A 290 kg tracked robot, sealed to IP67, needs 30 plates a year to close its hull's left side and carry that track. With x rearward from mid-wheelbase and z up from the ground, the plate meets a floor-and-nose strip along (-413, 248), (-432, 211), (-432, 48), (424, 48) with 13 mm outer bends, a deck top at z 248, and a rear wall at x 424. Outside it takes a drive housing at (-369, 122), pilot 72, six M8 screws on 96 from 30° into a gearbox behind; an idler spindle at (369, 122), pilot 40, four M10 screws on 68 from 45°, pushed up by 2.8 kN at 138 mm out; and a track frame at (80, 209), four M10 screws at ±60, ±20 into a block behind, two 8 mm dowels at ±60, 0; inside, a controller needs cooling and four M4 screws at x -23 ±65, z 112 ±38.

The plate is a wall, a wheel mount and a heat sink at once, so I make it from one piece of 10 mm 304, laser cut and welded in.

The idler settles the thickness. Its moment is 2.8 kN × 138 mm = 390 N m, which two screws 48 mm from the other pair hold with about 4 kN each. Tapped right through, the plate gives them 10 mm of M10 thread.

The drive and frame screws have their threads behind the plate, so their holes are clear, 9 and 11 mm. The dowel holes are 8 mm and reamed. The pilot holes are cut 0.5 mm large, which a laser can hold.

The controller's M4 threads are blind: 5.5 mm of thread, with the drill's tip at 8 mm, so 2 mm of wall stays closed to water. The flat inner face takes the controller's heat. The outer outline has a 0.3 mm edge break, since hands meet it.

The model, in build123d:

```python
"""Left hull side, drawn flat: x is the brief's x, y is its height z, and z runs outboard from the plate's inner face."""

import math
from build123d import *

LEFT, RIGHT = SIDES = (-1, 1)
CLEAR = {3: 3.4, 4: 4.5, 5: 5.5, 6: 6.6, 8: 9, 10: 11}
CORE = {3: 2.5, 4: 3.3, 5: 4.2, 6: 5, 8: 6.8, 10: 8.5}
SIDE_PLAY = 0.5
EDGE_BREAK = 0.3  # brushed, on cut edges that a hand meets
TRACK_BASE = 9
TREAD_H = 13
RUN_Z = TRACK_BASE + TREAD_H
WHEEL_D = 200
WHEEL_X = 369
WHEEL_Z = RUN_Z + WHEEL_D / 2
HULL_END = 432
HULL_BOTTOM = 48
DECK_Z = 248
SIDE_T = 10
TUB_T = 5
TUB_R = 8
DECK_T = 8
REAR_X = HULL_END - DECK_T
KNEE_Z, NOSE_ANGLE, NOSE_L = 211, 27, 40
NOSE = Plane((-HULL_END, 0, KNEE_Z), x_dir=(0, -1, 0), z_dir=Vector(-1, 0, 0).rotate(Axis.Y, NOSE_ANGLE))  # its y runs up the slope
NOSE_TOP = NOSE.from_local_coords((0, NOSE_L, 0))
FOOT_L = 10
CASE_SIZE = (120, 90)
CONTROLLER_AT = (-23, 112)
CASE_HOLES = [(a * (CASE_SIZE[0] + FOOT_L) / 2, b * 38) for a in SIDES for b in SIDES]
CONTROLLER_BOLTS, CONTROLLER_TAP = [(CONTROLLER_AT[0] + u, CONTROLLER_AT[1] + v) for u, v in CASE_HOLES], (5.5, 7)  # thread, drilled
HOUSING_PILOT = 72
HOUSING_PCD = 96
SPINDLE_PILOT = 40
SPINDLE_PCD = 68
POST_X = 80
FLANGE_Z = 209
FLANGE_BOLTS = [(a * 60, b * 20) for a in SIDES for b in SIDES]
FLANGE_DOWELS, DOWEL_D = [(a * 60, 0) for a in SIDES], 8


def polar(pcd, count, phase=0):
    """Points evenly spaced on a pitch circle."""
    angles = [math.radians(phase + k * 360 / count) for k in range(count)]
    return [(pcd / 2 * math.cos(a), pcd / 2 * math.sin(a)) for a in angles]


def outline(corners):
    """A face through corners (x, y) or (x, y, radius)."""
    with BuildSketch(mode=Mode.PRIVATE) as sketch:
        Polygon(*[c[:2] for c in corners], align=None)
        for x, y, radius in (c for c in corners if len(c) == 3):
            fillet(sketch.vertices().sort_by_distance((x, y, 0))[0], radius)
    return sketch.sketch_local.face()


def section(corners):
    """The half section of a round piece through corners (r, z) or (r, z, chamfer)."""
    points = []
    for before, corner, after in zip([corners[-1], *corners], corners, [*corners[1:], corners[0]]):
        here = Vector(*corner[:2])
        points += [here + (Vector(*c[:2]) - here).normalized() * corner[2] for c in (before, after)] if len(corner) == 3 else [here]
    return Face(Wire.make_polygon([(p.X, 0, p.Y) for p in points]))


def pad(corners, depth, plane=Plane.XY, mode=Mode.ADD):
    """Extrudes an outline from a plane."""
    face = corners if isinstance(corners, Face) else outline(corners)
    extrude(plane.location * face, depth, dir=plane.z_dir, mode=mode)


def drill(points, d):
    """Through holes along z."""
    with Locations(*points):
        Hole(d / 2)


def drill_point(d):
    return d / 2 / math.tan(math.radians(59))


def tapped(places, d, depth, drilled):
    """Blind threads that run down from each place."""
    core = CORE[d]
    hole = Solid.revolve(section([(0, 0), (d / 2, 0), (d / 2, -depth), (core / 2, -depth), (core / 2, -drilled), (0, -drilled - drill_point(core))]), 360, Axis.Z)
    add([place * hole for place in places], mode=Mode.SUBTRACT)


TUB_CORNERS = [(NOSE_TOP.X, NOSE_TOP.Z), (-HULL_END, KNEE_Z), (-HULL_END, HULL_BOTTOM), (REAR_X, HULL_BOTTOM)]
DRIVE_AT, IDLER_AT = (-WHEEL_X, WHEEL_Z), (WHEEL_X, WHEEL_Z)
HOUSING_HOLES, SPINDLE_HOLES = polar(HOUSING_PCD, 6, 30), polar(SPINDLE_PCD, 4, 45)


def around(centre, points):
    return [(centre[0] + u, centre[1] + v) for u, v in points]


def side_plate(outboard, edge):
    """outboard: +1 or -1, the way along z to the face whose edge is broken."""
    bend = TUB_R + TUB_T
    nose_x = -HULL_END + (DECK_Z - KNEE_Z) * math.tan(math.radians(NOSE_ANGLE))
    with BuildPart() as side:
        pad([(nose_x, DECK_Z), *[(*c, bend) for c in TUB_CORNERS[1:3]], TUB_CORNERS[3], (REAR_X, DECK_Z)], SIDE_T)
        drill([DRIVE_AT], HOUSING_PILOT + SIDE_PLAY)
        drill(around(DRIVE_AT, HOUSING_HOLES), CLEAR[8])
        drill([IDLER_AT], SPINDLE_PILOT + SIDE_PLAY)
        drill(around(IDLER_AT, SPINDLE_HOLES), 10)
        drill(around((POST_X, FLANGE_Z), FLANGE_BOLTS), CLEAR[10])
        drill(around((POST_X, FLANGE_Z), FLANGE_DOWELS), DOWEL_D)
        if edge:
            chamfer(side.faces().sort_by(Axis((0, 0, 0), (0, 0, outboard)))[-1].outer_wire().edges(), edge)
    return side.part


edge = EDGE_BREAK

plain = side_plate(1, edge)
with BuildPart() as side:
    add(plain)
    tapped([Pos(x, z) * Rot(180, 0, 0) for x, z in CONTROLLER_BOLTS], 4, *CONTROLLER_TAP)

result = side.part
```
